One retaining piece should serve all the shaft ends on our mower: nine per machine, 2,700 a year.

At six of them an M10 bolt in the shaft's end holds a keyed hub in place. The hub bores are 20, 25, 25.4 and 30, with 0.5 chamfers, and the shaft ends up to 1 short of the hub's face. Under the bolt head sits a lock washer of 16.6 outside diameter. The bolt is set to 5 kN, and the key carries the torque. The tightest place is a recess of 48 diameter.

At the other three, an M10 bolt or nut bears on it: once to keep a 32 mm hub on its 16 mm pivot, and twice to spread a bolt's load over 3 mm sheet. Wet, dusty surroundings.

A plain disc fits every place: 40 in diameter, 4 thick, with an 11 mm hole. Laser-cut S235, tumbled and zinc-plated, is enough.

The diameter lies between two limits. It must rest on a hub with a 30 bore, and it leaves 4 all round in the 48 recess. It also overlaps the 32 mm pivot hub.

The thickness comes from the widest bore. The lock washer presses at a radius of 8.3 and the hub supports at 15.5, so 5,000 × 7.2 / 2π = 5,730 N mm bends the ring. Its section, 14.5 × 4² / 6 = 38.7 mm³, sees 148 MPa. At 3 thick it would be 263 MPa, and the disc would dish into the gap above the shaft.

The part in CadQuery (millimetres):

```python
"""End washer."""

import cadquery as cq

END_WASHER_D, END_WASHER_T = 40, 4
CLEAR = {3: 3.4, 4: 4.5, 5: 5.5, 6: 6.6, 8: 9, 10: 11, 12: 13.5}

washer = (
    cq.Workplane("XY")
    .circle(END_WASHER_D / 2)
    .circle(CLEAR[10] / 2)
    .extrude(END_WASHER_T)
)

result = washer
```
